First reduction gear of a servo's gear train: takes the motor's speed down and passes it on. Heights are above the gear deck.

- Turns on a fixed 1.5 mm pin, pressed in from above only after the gear is in place. Until then a boss 3.0 mm across and 0.8 mm high must centre it.
- Driven by a brass pinion: 9 teeth, module 0.3, 20 degrees, shift 0.45, tips 3.51 mm, height 0 to 2.0, centres 9.0 mm.
- Drives an acetal wheel: 42 teeth, module 0.35, 25 degrees, shift -0.18, tips 15.4 mm, height 2.0 to 4.0, centres 9.0 mm.
- Ratios 5.67 and 4.67 : 1.
- Another gear turns above it, from height 4.4.
- Must slide in tilted under a bridge 3.1 mm above the deck.
- 18 mN m at stall, 3,400 rpm; greased, -20 to 60 C, damp air.
- 200,000 a year.

Its partners are brass and acetal, so nylon gives unlike materials in both meshes. PA6 is moulded with both sets of teeth in one half of the mould, which keeps them concentric.

Nylon swells in damp air while the centres hardly move. I make the 51-tooth wheel 0.5% small, 15.55 mm over the tips, and condition it before assembly so that it grows to size.

The wheel is only 1.2 mm thick, since it has to slip under the bridge and beneath the acetal wheel. The 9-tooth pinion stands on top, for 3.9 mm in all. Its shift of 0.4 leaves 0.45 mm between root and bore. The load there is 18 / 1.575 = 11.4 N.

A recess 3.2 mm across and 0.5 mm deep in the underside drops over the boss and holds the gear central while the pin comes down. The top of the bore is chamfered to guide that pin into 1.53 mm.

The part in FreeCAD (millimetres):

```python
"""First gear. Thin wheel with its pinion on top; the recess below nests on the deck's boss, and the pin enters from above. Origin: underside, which runs 0.4 above the gear deck."""

import math
import FreeCAD as App
import Part
from FreeCAD import Vector


class Teeth:
    def __init__(self, count, shift, tip_d):
        self.count, self.shift, self.tip_d = count, shift, tip_d


class Mesh:
    def __init__(self, module, pressure_angle, centres, backlash, pinion, wheel):
        self.module, self.pressure_angle, self.centres = module, pressure_angle, centres
        self.backlash, self.pinion, self.wheel = backlash, pinion, wheel


LEAD_IN = 0.3
MOTOR_CENTRES = 9.0
MESH_1 = Mesh(0.3, 20, MOTOR_CENTRES, 0.06, Teeth(9, 0.45, 3.51), Teeth(51, -0.45, 15.63))  # motor to gear 1
MESH_2 = Mesh(0.35, 25, MOTOR_CENTRES, 0.05, Teeth(9, 0.4, 4.04), Teeth(42, -0.18, 15.4))  # gear 1 to gear 2
TIP_CLEARANCE = 0.25  # in modules
GEAR_BORE = 1.53
PIN_CHAMFER = 0.15
GEAR_1_WHEEL = 1.2
GEAR_1_H = 3.9
GEAR_1_SWELL = 0.005  # the nylon wheel is moulded small by this share, and swells to size when it is conditioned before assembly
NEST_D, NEST_H, NEST_PLAY = 3.0, 0.5, 0.1  # diameter of the boss that centres gear 1 until its pin is in, depth of the recess over it, and play all round


def section(points):
    """A half section (radius, height), to be revolved about Z."""
    return Part.Face(Part.makePolygon([Vector(r, 0, z) for r, z in points + points[:1]]))


def polar(radius, angle):
    return Vector(radius * math.cos(angle), radius * math.sin(angle), 0)


def involute_teeth(mesh, teeth, mate, first):
    """A spur gear's outline with full round roots; one tooth points to the angle first."""
    module, count, pressure = mesh.module, teeth.count, math.radians(mesh.pressure_angle)
    base_r = module * count / 2 * math.cos(pressure)
    tip_r, root_r = teeth.tip_d / 2, mesh.centres - mate.tip_d / 2 - TIP_CLEARANCE * module
    foot_r = max(base_r, root_r + module / 4)
    thickness = math.pi / 2 + 2 * teeth.shift * math.tan(pressure) - mesh.backlash / 2 / module
    involute = lambda angle: math.tan(angle) - angle
    half = lambda r: thickness / count + involute(pressure) - involute(math.acos(base_r / r))
    flank, step = [foot_r + (tip_r - foot_r) * share for share in (0, 0.12, 0.35, 0.65, 1)], 2 * math.pi / count
    points = [*[polar(r, -half(r)) for r in flank], Vector(tip_r, 0, 0), *[polar(r, half(r)) for r in reversed(flank)],
              polar(root_r, step / 2), polar(foot_r, step - half(foot_r))]
    tooth = [Part.Arc(*points[k:k + 3]).toShape() for k in range(0, len(points) - 1, 2)]
    outline = [edge.rotated(Vector(0, 0, 0), Vector(0, 0, 1), first + k * 360 / count) for k in range(count) for edge in tooth]
    return Part.Face(Part.Wire(outline))


def pinion_teeth(mesh, toward):
    """The pinion of a mesh, with a tooth toward its wheel."""
    return involute_teeth(mesh, mesh.pinion, mesh.wheel, toward)


def wheel_teeth(mesh, toward):
    """The wheel of a mesh, with a gap toward its pinion."""
    return involute_teeth(mesh, mesh.wheel, mesh.pinion, toward + 180 / mesh.wheel.count)


nest_r, bore_r = NEST_D / 2 + NEST_PLAY, GEAR_BORE / 2

outline = wheel_teeth(MESH_1, -90)
outline.scale(1 - GEAR_1_SWELL)
wheel = outline.extrude(Vector(0, 0, GEAR_1_WHEEL))

floor = Vector(0, 0, GEAR_1_WHEEL - 0.2)
recess = Part.makeCylinder(6.6, 1, floor).cut(Part.makeCylinder(2.4, 1, floor))
wheel = wheel.cut(recess)

pinion = pinion_teeth(MESH_2, -90).extrude(Vector(0, 0, GEAR_1_H - GEAR_1_WHEEL))
pinion.translate(Vector(0, 0, GEAR_1_WHEEL))
gear = wheel.fuse(pinion)

bore = [(0, 0), (nest_r + LEAD_IN, 0), (nest_r, LEAD_IN), (nest_r, NEST_H), (bore_r, NEST_H),
        (bore_r, GEAR_1_H - LEAD_IN), (bore_r + PIN_CHAMFER, GEAR_1_H), (0, GEAR_1_H)]
gear = gear.cut(section(bore).revolve(Vector(0, 0, 0), Vector(0, 0, 1), 360))

result = gear.removeSplitter()
Part.show(result)
```
